A model helicopter's battery pack hangs under a plate between two frame sides. Rubber straps press the pack up against it.

- Pack: 138 × 44 × 44 mm, 720 g. Its middle is the datum, with x forward.
- Two foam pads, 120 × 8 × 4 mm, lie between pack and plate at y = ±17.
- The straps press up with about 170 N, spread along the pads.
- Above the plate, three flat supports cross the full width at x = −37, 14.5 and 63.5. Each has M3 threads at y = ±9.
- Below it, a stop block of 10 × 28 mm sits at each end of the pack, at x = ±74.5, with M3 threads at y = ±9.
- The frame sides are 50 mm apart.
- Apart from pads and stop blocks, nothing under the plate may touch the pack.
- Outdoor use, dry.
- 300 a year.

The straps push the plate up onto its three supports, so the screws only locate it and the plate works as a beam between supports.

I rout it from 2 mm phenolic laminate, which is light and insulates. It is 159 mm long, so that it ends flush with the stop blocks, and 44 mm wide like the pack, which leaves 3 mm to each frame side.

Two windows of 26 × 24 mm between the supports save about 3 g. The longest span is 51.5 mm. At 170/120 = 1.42 N/mm it bends with 1.42 × 51.5²/8 = 470 N mm. The 20 mm of width left beside a window then carries 470/13.3 = 35 MPa, well within the laminate's strength.

Ten 3.2 mm holes take M3 screws. The six at the supports are countersunk from below, at 90° to 6.7 mm across and so 1.75 mm deep, for M3 × 8 countersunk screws that lie flush. Button heads would stand out 1.65 mm, and the 4 mm pads wouldn't surely keep these off the pack: the straps press the foam with 170/(2 × 120 × 8) = 0.09 MPa, and a soft one then gives more than the 2.35 mm to spare. The windows' 6 mm corners let a 4 mm cutter run round without stopping.

The model, in build123d:

```python
"""Battery plate. The pack's middle is at x = 100, and the plate's underside is z = 0."""

from build123d import *

SIDES = (-1, 1)  # right, left
CLEAR = {2: 2.1, 2.5: 2.7, 3: 3.2, 4: 4.3}
plate_t = 2
bay_pitch = 49
window_xs = [41 + bay_pitch * k for k in range(3)]
peg_xs = [x + bay_pitch / 2 for x in window_xs]
bar_holes = (-9, 0, 9)
tray_screw_x = 63  # battery plate
sink_d = 6.7  # the mouth of a 90 degree countersink in which an M3 head lies flush
pack_size = (138, 44, 44)
pack_x = 100
stop_size, stop_screw_y, stop_play = (10, 28, 7.5), 9, 0.5  # the pack slides in under the front stop, and its straps lift it between the two
stop_xs = [pack_x + side * (pack_size[0] / 2 + stop_play + stop_size[0] / 2) for side in SIDES]


def outline(corners):
    """A face through corners (x, y); a third number rounds that corner, or chamfers it if it is negative."""
    with BuildSketch() as sketch:
        Polygon(*[c[:2] for c in corners], align=None)
        for x, y, size in (c for c in corners if len(c) > 2):
            corner = sketch.vertices().sort_by_distance((x, y, 0))[0]
            if size > 0:
                fillet(corner, size)
            else:
                chamfer(corner, -size)
    return sketch.sketch


def window(x0, y0, x1, y1, r=2):
    return outline([(x0, y0, r), (x1, y0, r), (x1, y1, r), (x0, y1, r)])


tray_screws = [(x, y) for x in (tray_screw_x, *peg_xs[1:]) for y in bar_holes[::2]]
stop_screws = [(x, side * stop_screw_y) for x in stop_xs for side in SIDES]
span = (stop_xs[0] - stop_size[0] / 2, stop_xs[1] + stop_size[0] / 2)
width = pack_size[1]
screws = tray_screws + stop_screws
slots = window_xs[1:]

with BuildPart() as part:
    with BuildSketch():
        add(window(span[0], -width / 2, span[1], width / 2, 4))
        with Locations(*screws):
            Circle(CLEAR[3] / 2, mode=Mode.SUBTRACT)
        for x in slots:
            with Locations((x, 0)):
                RectangleRounded(26, 24, 6, mode=Mode.SUBTRACT)
    extrude(amount=plate_t)
    with Locations(*tray_screws):  # countersunk from below, so that no head can touch the pack
        Cone(sink_d / 2, CLEAR[3] / 2, (sink_d - CLEAR[3]) / 2, align=(Align.CENTER, Align.CENTER, Align.MIN), mode=Mode.SUBTRACT)

result = part.part
```
